A robot's shoulder has two steel stop pins, and each needs a cushion for slow overruns. The pin's neck is 22 mm in diameter and 38 mm long, between a 28 mm collar and a 25 mm head. The cushion goes on over that head and must stay on without glue.

An iron lug with a flat flank swings toward the pin, 138 mm from the shoulder axis. At the end of the working range its flank is still 22.3 mm from the pin's centre. There it must not touch, but it should meet the cushion within about 1.5° more. The lug covers the outer 26 mm of the neck. At peak drive torque it pushes with 21.4 kN, which the steel carries. A reducer's rim runs 27.5 mm from the pin's centre. Expect grease and metal dust. 600 a year.

This is a plain sleeve cut from polyurethane tube, 90 Shore A. The material stands grease and abrasion, and it stretches enough to pass the 25 mm head. Cutting to length needs no mould.

The outside diameter comes from the swing. A radius of 20 mm leaves 2.3 mm to the lug at the end of the range. At 138 mm from the axis one degree is 2.4 mm, so contact comes about 1° later. It also clears the reducer's rim by 7.5 mm.

The bore is 21.5 mm, half a millimetre under the neck, so the sleeve grips. It is 38 mm long and fills the neck, so collar and head keep it in place. That leaves a wall of 9.25 mm to cushion a slow touch. Under full torque it squeezes down and the pin takes the force.

The part in CadQuery (millimetres):

```python
"""Shoulder buffer."""

import cadquery as cq

BUMPER_L = 46
SHOULDER_PIN = dict(neck=22, seat=55, buffer=40, puller=10)  # neck diameter, length in its seat, its buffer's diameter, thread for a puller
PIN_COLLAR = 6
PIN_HEAD = 2
BUFFER_STRETCH = 0.5

BUFFER_L = BUMPER_L - PIN_COLLAR - PIN_HEAD


def tube(bore, outside, low, high):
    return cq.Workplane("XY").workplane(offset=low).circle(outside / 2).circle(bore / 2).extrude(high - low)


pin = SHOULDER_PIN

result = tube(pin["neck"] - BUFFER_STRETCH, pin["buffer"], 0, BUFFER_L)
```
